Design the piece that joins two swinging blades to a small drone's rotor shaft. Height zero is the top face of the upper bearing, whose inner ring is 2.7 mm and outer ring 4 mm across. The steel shaft is 1.5 mm in diameter up to 0.7 mm, then a knurled neck of 1.3 mm up to its tip at 5.7 mm. The blades pivot 6.2 mm either side of the axis on eyes with 3.6 mm bores, 6.2 mm wide and 2.6 mm thick, which need 0.2 mm of end play with their undersides at about 4.6 mm. A flat link is screwed on above them with two 1.7 mm screws. The rotor reaches 6,400 rpm, lifts 0.8 N at most and takes 9 mN m; each blade weighs 0.9 g with its centre of mass 32 mm from the axis. It must press on without loading the bearing. 400,000 a year.

Spin loads this part more than lift does: each blade pulls with 0.0009 x 670² x 0.032 = 13 N. I choose moulded nylon, which is tough and takes thread-forming screws.

The blades turn on 3.4 mm posts, 2.8 mm high, which gives their eyes the 0.2 mm of end play. The link rests on the post tops and on a middle boss, so tight screws cannot pinch the blades. Even with no help from the link, 13 N at mid-height bends a post with only about 5 MPa.

The bore is blind and 0.04 mm under the neck. It bottoms on the shaft's tip when the hub's foot is still 0.1 mm above the bearing, so the press force goes into the shaft. The shaft's lower end must stand on an anvil meanwhile, or the shaft slides down and the foot lands on the bearing. The foot is 2.65 mm wide, so in use it can touch only the inner ring. The plate is 1.7 mm thick and 6.4 mm wide.

CAD program (OpenSCAD, mm):

```openscad
// Hub. It is pressed on until its blind bore bottoms on the shaft's tip, clear of the bearing.
// The upper bearing's top face, height zero in the brief, lies at z = 17.5 here (TOWER_TOP).

$fn = 96;

PIN_DRAFT = 0.7;
PILOT = 1.35;  // thread-forming screws
TOWER_TOP = 17.5;
SHAFT_D = 1.5;
SHAFT_TOP = 23.2;
SHAFT_NECK_D = 1.3;
SHAFT_NECK = 18.2;
NOSE_D = 2.65;
PRESS = 0.04;
PIVOT = 6.2;
HUB_WIDTH = 6.4;
HUB_BOSS_D = 5;
HUB_PLATE = 20.3;
HUB_SEAT = 22;
HUB_TOP = 24.8;
POST_D = 3.4;
HUB_GAP = 0.1;
eps = 0.01;

nose = TOWER_TOP + HUB_GAP;
boss_end = TOWER_TOP + 0.4;

function slope(degrees) = tan(degrees);

module plate() {
    translate([0, 0, HUB_PLATE])
        linear_extrude(HUB_SEAT - HUB_PLATE)
            hull()
                for (side = [1, -1])
                    translate([side * PIVOT, 0]) circle(d = HUB_WIDTH);
}

// The nose and the drafted bosses below and above the plate.
module boss() {
    top_d = HUB_BOSS_D - 1;
    rotate_extrude()
        polygon([
            [0, nose],
            [NOSE_D / 2, nose],
            [NOSE_D / 2, boss_end],
            [HUB_BOSS_D / 2 - slope(PIN_DRAFT) * (HUB_PLATE - boss_end), boss_end],
            [HUB_BOSS_D / 2, HUB_PLATE],
            [top_d / 2, HUB_SEAT],
            [top_d / 2 - slope(PIN_DRAFT) * (HUB_TOP - HUB_SEAT), HUB_TOP],
            [0, HUB_TOP]
        ]);
}

// A round post with a lead-in chamfer at its tip.
module post(d, z0, z1, edge = 0.3) {
    rotate_extrude()
        polygon([
            [0, z0 - eps],
            [d / 2, z0 - eps],
            [d / 2, z1 - edge],
            [d / 2 - edge, z1],
            [0, z1]
        ]);
}

// The blind bore for the shaft, with a relief and a chamfer at its mouth.
module bore(lead_in = 0.2) {
    neck_r = (SHAFT_NECK_D - PRESS) / 2;
    relief_r = (SHAFT_D + 0.06) / 2;
    mouth_r = SHAFT_D / 2 + lead_in;
    rotate_extrude()
        polygon([
            [0, nose - eps],
            [mouth_r + eps, nose - eps],
            [relief_r, nose + mouth_r - relief_r],
            [relief_r, SHAFT_NECK],
            [neck_r, SHAFT_NECK],
            [neck_r, SHAFT_TOP],
            [0, SHAFT_TOP]
        ]);
}

difference() {
    union() {
        plate();
        boss();
        for (side = [1, -1])
            translate([side * PIVOT, 0, 0]) post(POST_D, HUB_SEAT, HUB_TOP, 0.2);
    }
    for (side = [1, -1])
        translate([side * PIVOT, 0, HUB_PLATE - eps])
            cylinder(d = PILOT, h = HUB_TOP - HUB_PLATE + 2 * eps);
    bore();
}
```
